Please design the hold-down for the robot's battery. The pack is 180 mm wide, 280 mm long and 95 mm high, weighs 7.4 kg and lies flat on a thin tray. It must slide out lengthwise with your part left in place.

Take the tray's top face and the pack's centre line as datum. M6 threads in the plate below are reached through the tray at ±106 mm, midway along the pack. Two foam pads, 30 mm by 40 mm along the pack, sit between your part and the pack's top at ±60 mm; they are 3 mm thick and should be squeezed to 2 mm.

When the robot drops off a 20 mm sill, allow 2 g upward: 145 N. Dry indoor air. We build 20 robots a year, one each.

A hat-shaped strap over the pack does the job with two screws. I bend it from 40 × 2 mm flat bar, which matches the pads' length and needs only sawing, bending and drilling.

The inside is 182 mm wide, leaving 1 mm each side for the pack to slide, and 97 mm high: 95 for the pack plus 2 for the squeezed foam. The feet reach ±118 mm, with 6.6 mm holes at ±106, so the screw heads clear the bends.

The top bends most. Each pad pushes up with 73 N, 32 mm from its leg: 73 × 32/(40 × 2²/6) = 88 MPa, well under the yield of stainless 304. That steel also needs no coating where the pack and foam rub.

CAD program (OpenSCAD, mm):

```openscad
// Battery strap.

$fn = 96;
eps = 0.01;

CLEAR_6 = 6.6;
BATTERY = [180, 280, 95];
STRAP_T = 2;
STRAP_W = 40;
STRAP_FOOT = 118;
STRAP_SCREWS = [106, -106];
STRAP_PAD = [30, STRAP_W, 2];

STRAP_SIDE = BATTERY[0] / 2 + 1;
STRAP_TOP = BATTERY[2] + STRAP_PAD[2];
STRAP_BEND = STRAP_T;  // inside radius

function arc(centre, r, from, to, steps = $fn / 4) =
    [for (i = [0:steps])
        let (a = from + (to - from) * i / steps)
        centre + r * [cos(a), sin(a)]];

function reversed(points) = [for (i = [len(points) - 1:-1:0]) points[i]];

// Left half of the line at height s in the sheet, from the foot to the top.
function half_line(s) = concat(
    [[-STRAP_FOOT, s]],
    arc([-STRAP_SIDE - STRAP_T - STRAP_BEND, STRAP_T + STRAP_BEND],
        STRAP_BEND + STRAP_T - s, -90, 0),
    arc([-STRAP_SIDE + STRAP_BEND, STRAP_TOP - STRAP_BEND],
        STRAP_BEND + s, 180, 90)
);

function full_line(s) =
    let (half = half_line(s))
    concat(half, [for (p = reversed(half)) [-p[0], p[1]]]);

// Side view of the folded sheet (y, z).
module folded() {
    polygon(concat(full_line(0), reversed(full_line(STRAP_T))));
}

module strap() {
    difference() {
        rotate([90, 0, 90])
            linear_extrude(STRAP_W, center = true)
                folded();
        for (y = STRAP_SCREWS)
            translate([0, y, -eps])
                cylinder(d = CLEAR_6, h = STRAP_T + 2 * eps);
    }
}

strap();
```
